- Needed: 1,200 a year, four to each robot station.
- Job: a pad that stands at least 25 mm proud of the end wall of the station's base, so that whatever runs up against the base meets the pad first. It carries no load from the robot.
- Mates with a flat steel wall 8 mm thick and 140 mm high, with four M6 threads right through. Taking the centre of the thread pattern as datum, they lie at x ±30, y ±15 mm. That centre is 44 mm above the wall's lower edge.
- Nothing may stand out beyond the pad's front face, screw heads included.
- Dry hall; knocks from trucks and shoes.

A solid block is the simplest pad that survives knocks. I mill it from S235 flat bar to 90 × 56 × 30 mm, which gives the stand-off with 5 mm to spare. It lies within the wall, 16 mm above the lower edge.

Four Ø6.6 holes match the wall's threads. Each has an Ø11 counterbore 7 mm deep, so a 6 mm cap head sits 1 mm below the face. That leaves 23 mm under the head. An M6 × 30 screw then enters the wall by 7 mm and doesn't come out behind its 8 mm. Between counterbore and edge there are at least 7.5 mm of steel.

The outline's corners are rounded by 3 mm. Tumbling takes off the remaining burrs, since shoes and hands meet this part, and powder coat follows.

The model, in CadQuery:

```python
"""Anchor block. A pad on the end of the base; it carries no load of the arm."""

import cadquery as cq

CLEARANCE = {3: 3.4, 4: 4.5, 5: 5.5, 6: 6.6, 8: 9, 10: 11, 16: 17.5}
CAP_HEAD = {3: 5.5, 4: 7, 5: 8.5, 6: 10, 8: 13, 10: 16, 16: 24}  # ISO 4762
BLOCK = (90, 56, 30)
BLOCK_HOLES = (60, 30)

block = (
    cq.Workplane("XY")
    .box(*BLOCK, centered=(True, True, False))
    .edges("|Z")
    .fillet(3)
    .faces(">Z")
    .workplane(origin=(0, 0, BLOCK[2]))
    .rarray(*BLOCK_HOLES, 2, 2)
    .cboreHole(CLEARANCE[6], CAP_HEAD[6] + 1, 7)
)

result = block
```
